Three of these pins lift a 200 mm silicon wafer off a hot or chilled plate, so that a robot's fork can reach under it.

- The pins stand on a carrier 3 mm thick with through-threaded M3 holes. Heights count from the carrier's top face in its low position.
- A fixed shelf lies 5 mm below that face.
- The plate's top is at 43 mm. With the carrier down, the tip must be 1 mm below it; the carrier then rises 20 mm.
- Each pin passes a 5 mm hole in the plate. One plate also has lip seals for a 4 mm shaft, at 29 to 32 mm; it is lowered over the standing pins.
- Load: a third of a 53 g wafer, 0.17 N.
- Up to 200 °C, with solvent and primer vapour.
- No metal may touch the wafer, and its back must not be scratched.
- Six plates a machine, 30 machines a year: 540 pins.

Heat and the ban on metal choose the material: PEEK bears 200 °C for years and is softer than silicon. At 540 a year I turn the pins from rod, without a mould.

The shank is 4 mm, as the seals ask, and has 0.5 mm of air all round in the plate's hole. It keeps its full diameter up to 39 mm, so the seal lip runs on a plain cylinder through the whole stroke. A 3 mm cone then narrows it to a flat tip 1.6 mm across. The cone opens the seal when the plate is lowered on, and the small flat touches little of the wafer.

The tip is 42 mm above the shoulder: 1 mm under the plate when down, 19 mm above it when up. The shoulder sets that height. A neck of 2.2 mm behind the M3 thread lets it close fully on the carrier. The thread's end stands 1 mm out below, clear of the shelf.

The part in CadQuery (millimetres):

```python
"""Lift pin. Heights count from the shelf's underside, so the carrier's top face lies at z = 9."""

import cadquery as cq

PLATE_TOP = 52
CARRIER_Z = 6
CARRIER_T = 3
PIN_D, PIN_RELIEF, PIN_TIP = 4, (2.2, 1.1), PLATE_TOP - 1


seat, (neck, long) = CARRIER_Z + CARRIER_T, PIN_RELIEF

result = (
    cq.Workplane("XZ")
    .polyline([(0, CARRIER_Z - 1), (1.5, CARRIER_Z - 1), (1.5, seat - long), (neck / 2, seat - long), (neck / 2, seat),
               (PIN_D / 2, seat), (PIN_D / 2, PIN_TIP - 3), (0.8, PIN_TIP), (0, PIN_TIP)])
    .close()
    .revolve(360, (0, 0, 0), (0, 1, 0))
)
```
